- Hinge pin for a spraying drone's arm, standing upright between two hub plates. It also ties the plates together.
- Datum: midway between the plates. Their inner faces are at +15 and -15 mm; each is 2 mm thick with a reamed 6.0 mm hole on the pin's axis.
- The arm's plastic root turns on the pin in an 8.2 mm bore, through 60 degrees, by hand, a few times a day.
- An M4 x 8 button-head screw comes in through each plate from outside.
- A hard landing pushes the plates apart at the pin with 445 N.
- Outdoors, in chemical mist and dust.
- 3,000 a year.

The pin has to space the plates, locate them and hold them together, so I turn it from 7075-T6 bar with a shoulder at each end. The body is 8 mm across and 30 mm long, which sets the plate gap and leaves about 0.2 mm play in the root.

The spigots are turned to 5.96 mm, 0.04 mm under the reamed holes. They are 1.8 mm long in a 2 mm plate, so the screw head clamps the plate and not the spigot's end. A 0.3 mm chamfer leads them in.

Each end is tapped M4, and the screw reaches 7.8 mm in. The thinnest section is the spigot round the thread, 15.3 mm². Even if it took the whole 445 N it would see 29 MPa, before the screw's own tension. The two tapping holes leave 6.6 mm solid between them. Both ends are alike, so the pin can't be fitted the wrong way up.

Bare 7075 pits in chemical mist, worst beside steel screws, so the pin is anodised after turning and tapping, 10 µm thick, and sealed. That adds about 0.01 mm to each outside diameter and leaves 0.03 mm play at the spigots and 0.19 mm in the root. In the threads the film takes about 0.02 mm off the pitch diameter, so I have them tapped to 6G, which is that much wider than the usual 6H.

CAD program (OpenSCAD, mm):

```openscad
// Pivot pin, drawn at its turned sizes, before anodising.

$fn = 96;
eps = 0.01;

HUB_GAP = 30;
PIN_D = 8;
PIN_THREAD = 8;
PIN_CHAMFER = 0.3;
// each end of a pin stands in a reamed hole of a plate
PIN_SEAT = 6;
SPIGOT_PLAY = 0.04;
SPIGOT_L = 1.8;

end = HUB_GAP / 2 + SPIGOT_L;

// hole going down from z = 0
module bore(r, depth) {
    translate([0, 0, -depth])
        cylinder(r = r, h = depth + eps);
}

module spigots() {
    d = PIN_SEAT - SPIGOT_PLAY;
    hull() {
        cylinder(d = d, h = 2 * (end - PIN_CHAMFER), center = true);
        cylinder(d = d - 2 * PIN_CHAMFER, h = 2 * end, center = true);
    }
}

module pin() {
    difference() {
        union() {
            cylinder(d = PIN_D, h = HUB_GAP, center = true);
            spigots();
        }
        for (flip = [0, 180])
            rotate([flip, 0, 0])
                translate([0, 0, end]) {
                    bore(2, PIN_THREAD + 2);  // M4
                    bore(1.65, PIN_THREAD + 5.5);
                }
    }
}

pin();
```
